The outer dome of a luxury compact's lid joins the mirror to the ornaments. Measured up from the lid's underside, it stands on a flange at z 1.3, over a 73.8 mm spigot, and holds a 58 x 1 mm mirror whose back is at z 9.5. On top it takes a decorative ring, 47.4 mm inside and 60.2 mm outside at its foot, with its underside at z 10.8 and beads that overhang to 64.6 mm above z 11.15, and within that a 47.2 mm disc whose domed back has a 125 mm radius and peaks at z 13.05. The disc has a 1.4 mm hole at its centre, covered by a flower whose post ends in it at z 13.6. Expect polished gold, pocket use from -10 to 45 °C and 1 m drops; 300,000 a year.

Any sink mark would show in polished gold, so behind its show face this ABS moulding has an even wall and no ribs. The side is 1.5 mm thick and 77 mm across, curving in on a 10.3 mm radius.

The middle is vaulted to the disc's own curve. The disc is then glued over its whole back, while the vault rises about 2 mm clear of the mirror at the centre. The ring sits in a recess 0.3 mm deep; a channel 2.4 mm wide in its floor takes the glue. The wall is 1.3 mm thick under the ring and only 0.9 mm under the channel. The show face is packed through this neck, which freezes first, so sink remains a risk to look for in the first mouldings.

Inside, a low rim centres the mirror with 0.4 mm of room all round, since glass and ABS grow differently with heat. A small ridge on the bottom edge melts in the ultrasonic weld to the flange. The gate is at the very centre, so the plastic flows out evenly. Its mark lies under the disc's centre hole, where the flower hides it, and a stub up to 0.5 mm high stays clear of the flower's post. The shell is then metallised with its bottom edge masked, since a coated ridge would not weld soundly.

The part in CadQuery (millimetres):

```python
"""Lid shell."""

from math import sqrt
import cadquery as cq

RIDGE_W = 0.5
RIDGE_H = 0.3
DOME_RIDGE_R = 37.6
RIM_T = 1.3
MIRROR_D = 58
MIRROR_PLAY = 0.4
DOME_R, DOME_ARC, DOME_ARC_Z, DOME_H, DOME_WALL = 38.5, 10.3, 1.5, 11.1, 1.5
CEILING_Z, RECESS_R, RECESS_Z = 9.5, 30.2, 10.8
CHANNEL_W, CHANNEL_DEPTH = 2.4, 0.4
ROSETTE_R = 27.3
BEZEL_R = 23.7
DISC_R = 23.6
DISC_T = 1.9
CROWN_R = 125
CROWN_Z = 14.95


def ridge(r, z):
    """The corners of an energy director that hangs under a face."""
    return (r - RIDGE_W / 2, z), (r, z - RIDGE_H), (r + RIDGE_W / 2, z)


def crown(r, depth=0):
    """The point of the top disc's crown at radius r, or depth below it."""
    return r, CROWN_Z - CROWN_R + sqrt(CROWN_R**2 - r**2) - depth


def dome(radius):
    """The point halfway up a quarter arc of the dome's edge."""
    return centre + radius * sqrt(0.5), DOME_ARC_Z + radius * sqrt(0.5)


centre, inner, guide = DOME_R - DOME_ARC, DOME_ARC - DOME_WALL, MIRROR_D / 2 + MIRROR_PLAY
shoulder = (centre + sqrt(DOME_ARC**2 - (DOME_H - DOME_ARC_Z) ** 2), DOME_H)
ceiling = (centre + sqrt(inner**2 - (CEILING_Z - DOME_ARC_Z) ** 2), CEILING_Z)
rise = CROWN_Z - DISC_T - DOME_WALL - CEILING_Z
bed, vault = (crown(0, DISC_T), crown(DISC_R, DISC_T)), ((0, CEILING_Z + rise), (sqrt(rise * (2 * CROWN_R - rise)), CEILING_Z))

shell = (
    cq.Workplane("XZ")
    # the middle is vaulted: it beds the whole top disc, and stands clear of the mirror
    .moveTo(*bed[0])
    .threePointArc(crown(DISC_R / 2, DISC_T), bed[1])
    .lineTo(BEZEL_R, RECESS_Z)
    .lineTo(RECESS_R, RECESS_Z)
    .lineTo(RECESS_R, DOME_H)
    .lineTo(*shoulder)
    .threePointArc(dome(DOME_ARC), (DOME_R, DOME_ARC_Z))
    .lineTo(DOME_R, RIM_T)
    .polyline(ridge(DOME_RIDGE_R, RIM_T)[::-1], includeCurrent=True)
    .lineTo(DOME_R - DOME_WALL, RIM_T)
    .lineTo(DOME_R - DOME_WALL, DOME_ARC_Z)
    .threePointArc(dome(inner), ceiling)
    # a rim that centres the mirror
    .lineTo(guide + 0.8, CEILING_Z)
    .lineTo(guide + 0.65, CEILING_Z - 0.6)
    .lineTo(guide + 0.15, CEILING_Z - 0.6)
    .lineTo(guide, CEILING_Z)
    .lineTo(*vault[1])
    .threePointArc(crown(vault[1][0] / 2, DISC_T + DOME_WALL), vault[0])
    .close()
    .revolve(360, (0, 0), (0, 1))
)

# a channel for the ornament ring's glue and gate
channel = (
    cq.Workplane("XZ")
    .moveTo(ROSETTE_R, RECESS_Z)
    .ellipse(CHANNEL_W / 2, CHANNEL_DEPTH)
    .revolve(360, (0, 0), (0, 1))
)

result = shell.cut(channel)
```
